Datum: the top face and centre of the cage's carrier plate, which is 216 mm wide in x and 2 mm thick. On each side a strap of 25 x 2 mm comes up at x = 164 mm, bends inward over a 9 mm frame rod (axis at x = 158, 4.5 mm down) and is welded to the carrier's top. The strap spans the open gap between rod and carrier, and it needs support from below, right across the cage at y = 0.

Two side ribs, 2.5 mm thick, cross your line at x = ±109.25 mm. There they occupy the height from 7 to 13 mm down. The parcel's top is 18 mm down and must slide past freely. In a 3 g landing each strap pulls down with about 74 N. Everything here is aluminium and is welded together.

A slim upright web carries the straps with little weight. It is laser-cut from 2.5 mm 5052-H32, which welds well to its neighbours.

- **Length:** 307 mm, so both ends butt against the frame rods.
- **Top edge:** it lies under the carrier at 2 mm down, then steps up to 0 beyond the carrier's edge and meets the straps. The step leaves 0.15 mm to the carrier, and so locates the web.
- **Depth:** down to 13 mm, which leaves 5 mm over the parcel. Towards the rods the lower edge rises to 7 mm, where the bending is small.
- **Notches:** 2.8 mm wide, cut from below, for the side ribs. The straps pull the ends down, so the top edge is in tension and stays whole.

At a notch, 7 mm of web and the strap welded over it bend together: 74 x 55 / 51 = 80 MPa. Welding softens this alloy to a yield of about 90 MPa, so the joint is to be load-tested.

CAD program (CadQuery, mm):

```python
"""Cross rib. Under the side straps; heights from the carrier's top."""

import cadquery as cq

SIDES = (1, -1)
CARRIER_W = 216
CARRIER_T = 2
UPPER_D = 9
UPPER_X = 158
WEB_T, NOTCH_PLAY, RIB_H, RIB_HALVING = 2.5, 0.3, 13, 7


def both_ends(half):
    """A profile that is the same to the left of x = 0."""
    return [*half, *[(-x, y) for x, y in half[::-1]]]


RIB_X = (CARRIER_W + WEB_T) / 2

end, step = UPPER_X - UPPER_D / 2, (CARRIER_W + NOTCH_PLAY) / 2
half = [(step, -CARRIER_T), (step, 0), (end, 0), (end, 2 - UPPER_D), (RIB_X + 10, -RIB_H)]

result = (
    cq.Workplane("XY")
    .polyline(both_ends(half))
    .close()
    .extrude(WEB_T)
    .pushPoints([(s * RIB_X, -(RIB_H + RIB_HALVING) / 2) for s in SIDES])
    .rect(WEB_T + NOTCH_PLAY, RIB_H - RIB_HALVING)
    .cutBlind(WEB_T)
)
```
